Behind a motor's rear bearing sits a resolver stator, 52.4 mm across and 25 mm long, and one part is to hold it on the shaft's axis and also clamp the bearing's outer ring against 700 N of rearward thrust. Take the end face of the rear shield as datum: the ring lies 8 mm down a 62 mm bore, four M3 threads wait at radius 36.5 mm on the diagonals, and the stator's front face belongs 4 mm above the datum. The stator must turn for adjustment and is then pressed down by a ring with four M3 standoffs at radius 29.5 mm, set 24° round from the diagonals; the cover leaves 81 mm of diameter, it gets to about 110 °C, and we build 2,000 a year.

Clamping and centring both come from round surfaces on one axis, so this is turned from 6061-T6 bar in two chuckings, then drilled and tapped.

The nose is 61.95 mm across and 8.2 mm long in an 8 mm recess. The flange therefore stands 0.2 mm off the shield and all the screw force goes into the bearing ring. Four M3 screws at 1 N m give about 1 / (0.2 × 0.003) = 1.7 kN each, 6.7 kN against the 700 N.

The stator turns in a 52.44 mm bore and rests on a step down to 48 mm. The barrel ends 0.2 mm short of the stator's rear face, so the ring presses on the stator alone. At 66 mm outside, the barrel leaves almost 2 mm of metal on each side of the M3 threads and still clears the screw heads on the 80 mm flange.

CAD program (CadQuery, mm):

```python
"""Resolver carrier.

z = 0 is the underside of the flange, 0.2 mm above the shield's end face, and +z points to the motor's rear.
The constants in x are places along the motor, from its mounting face at x = 0 and negative toward the rear.
"""

import math
import cadquery as cq

PITCH = {3: 0.5, 4: 0.7, 5: 0.8, 6: 1.0, 8: 1.25, 12: 1.75, 20: 1.5, 30: 1.5}
CLEAR = {3: 3.4, 4: 4.5, 5: 5.5, 6: 6.6, 8: 9}
DRILL_POINT, DRILL_PAST = 140, 3  # tap drills go three pitches past the thread
LEAD_IN = 0.5
DIAGONALS = (45, 135, 225, 315)
FLANGE_T = 18
HOUSING_L = 340
HOUSING_END = -FLANGE_T - HOUSING_L
REAR_BEARING, REAR_BEARING_X = (30, 62, 16), -366  # 6206
REAR_CLIP_X = REAR_BEARING_X - REAR_BEARING[2]
NIP = 0.2  # a clamping piece stands this far off its seat, and bears on the ring alone
SHIELD_HUB_H = 25
NECK_H = 7
COVER_X = HOUSING_END - SHIELD_HUB_H
COVER_LEAN = 24
RESOLVER_X = -394
RESOLVER_D = 52.4
RESOLVER_L = 25
CARRIER_X = COVER_X - NECK_H - NIP
CARRIER_D, CARRIER_FLANGE_D, CARRIER_FLANGE_T, CARRIER_BORE = 66, 80, 4, 48
CARRIER_NOSE = REAR_CLIP_X - CARRIER_X  # it clamps the rear bearing's outer ring; its screws are tightened to 1 N m
CARRIER_SEAT = CARRIER_X - RESOLVER_X
CARRIER_L = CARRIER_SEAT + RESOLVER_L - NIP
CARRIER_SCREW_R = 36.5
POST_R = 29.5
DEPTH = {3: 7, 4: 9, 5: 13, 6: 11}  # of tapped holes


def polar(r, angle):
    return r * math.cos(math.radians(angle)), r * math.sin(math.radians(angle))


def circle_of(r, angles=DIAGONALS):
    return [polar(r, a) for a in angles]


def lean(height, draft):
    return height * math.tan(math.radians(draft))


CARRIER_SCREWS = circle_of(CARRIER_SCREW_R)
POSTS = circle_of(POST_R, [a - COVER_LEAN for a in DIAGONALS])


def tapped_hole(d, depth):
    """A blind thread at its major diameter, and the tap drill's hole beyond it."""
    core, floor = round(d - PITCH[d], 1), -depth - DRILL_PAST * PITCH[d]
    tip = floor - lean(core / 2, 90 - DRILL_POINT / 2)
    return (
        cq.Workplane("XZ")
        .polyline([(0, 0), (d / 2, 0), (d / 2, -depth), (core / 2, -depth), (core / 2, floor), (0, tip)])
        .close()
        .revolve(360, (0, 0, 0), (0, 1, 0))
    )


flange = cq.Workplane("XY").circle(CARRIER_FLANGE_D / 2).extrude(CARRIER_FLANGE_T).faces(">Z").edges().chamfer(LEAD_IN)
nose = cq.Workplane("XY").circle((REAR_BEARING[1] - 0.05) / 2).extrude(-CARRIER_NOSE).faces("<Z").edges().chamfer(LEAD_IN)
barrel = cq.Workplane("XY").circle(CARRIER_D / 2).extrude(CARRIER_L)
bore = cq.Workplane("XY", origin=(0, 0, -CARRIER_NOSE)).circle(CARRIER_BORE / 2).extrude(CARRIER_NOSE + CARRIER_L)
seat = cq.Workplane("XY", origin=(0, 0, CARRIER_SEAT)).circle((RESOLVER_D + 0.04) / 2).extrude(CARRIER_L - CARRIER_SEAT)
screws = cq.Workplane("XY").pushPoints(CARRIER_SCREWS).circle(CLEAR[3] / 2).extrude(CARRIER_FLANGE_T)

carrier = (
    flange.union(nose)
    .union(barrel)
    .cut(bore)
    .cut(seat)
    .faces(">Z")
    .edges()
    .chamfer(LEAD_IN)
    .cut(screws)
)
for x, y in POSTS:
    carrier = carrier.cut(tapped_hole(3, DEPTH[3]).translate((x, y, CARRIER_L)))

result = carrier
```
